A coil spring tips a safety catch when a lift's chain goes slack, and this part takes the spring's push into the catch. The catch is two upright steel plates, 38 mm apart, that pivot together. Measured outward from the pivot, an upright 19 mm rod stands at 82 mm, midway between the plates. The spring surrounds the rod, with 26 mm outside and 22 mm inside diameter, and its top is 62 mm above the pivot. It pushes up with about 65 N. The catch's teeth meet the rod at about 7 degrees, and from there the lift's load forces it on. The catch tips by up to 24 degrees, which swings everything at this height back toward the pivot, and the rod must not stop it. The catch's plates end 102 mm out. 1,600 are needed a year.

As the catch tips 24 degrees, a point at this height moves inward by 30 mm or more. A plate with a closed hole would catch the rod, so this one is a fork, open at its outer end, that simply draws back.

It draws back from the spring too. The prongs keep hold of it to about 20 degrees, well past the 7 at which the teeth meet the rod. At 24 degrees their tips stand only 68 mm out, while the spring starts at 69 mm, so it has slipped off. A spring 70 mm long when free would stretch up beside them. Nothing would then tip the catch the next time, and the spring can't simply be pressed back, as its coils are wider than the slot and the rod runs through them. Prongs that still held it would have to stand about 110 mm out, and the leg's back wall is at 107 mm.

So the spring's designer is asked for a shorter one, which the fork depends on: 55 mm long when free instead of 70 mm, and 2.6 N/mm stiff. Pressed to 30 mm under the fork it still gives 65 N, and about 38 N where the teeth meet the rod. By about 17 degrees it is slack, with its top 87 mm above the pivot. The prongs pass off it at 20 degrees, 93 mm up, and come back down on top of it.

It is laser cut from 8 mm S355, 38 mm wide to fit between the catch's plates, and welded to both. It reaches from 62 to 102 mm out. The slot is 21 mm wide: that clears the rod by 1 mm a side, yet is narrower than the spring's 22 mm inside, so the last coil rests on both prongs. The slot's round end is at 70 mm, 2.5 mm short of the rod. The prongs are 8.5 mm wide, plenty for 65 N. It is painted with the catch.

The model, in CadQuery, has only the fork:

```python
"""Spring fork. Straddles the safety rod on top of the spring

y runs outward from the catch's pivot; z = 0 is the fork's underside, 62 above the pivot.
"""

import cadquery as cq

NOSE_U = 102
CATCH_T = 8
CATCH_GAP = 38
FORK_U, FORK_SLOT, FORK_ROOT = 62, 21, 70

slot = (
    cq.Workplane("XY", origin=(0, NOSE_U, 0))
    .slot2D(2 * (NOSE_U - FORK_ROOT), FORK_SLOT, 90)
    .extrude(CATCH_T)
)

fork = (
    cq.Workplane("XY", origin=(0, FORK_U, 0))
    .box(CATCH_GAP, NOSE_U - FORK_U, CATCH_T, centered=(True, False, False))
    .cut(slot)
)

result = fork
```
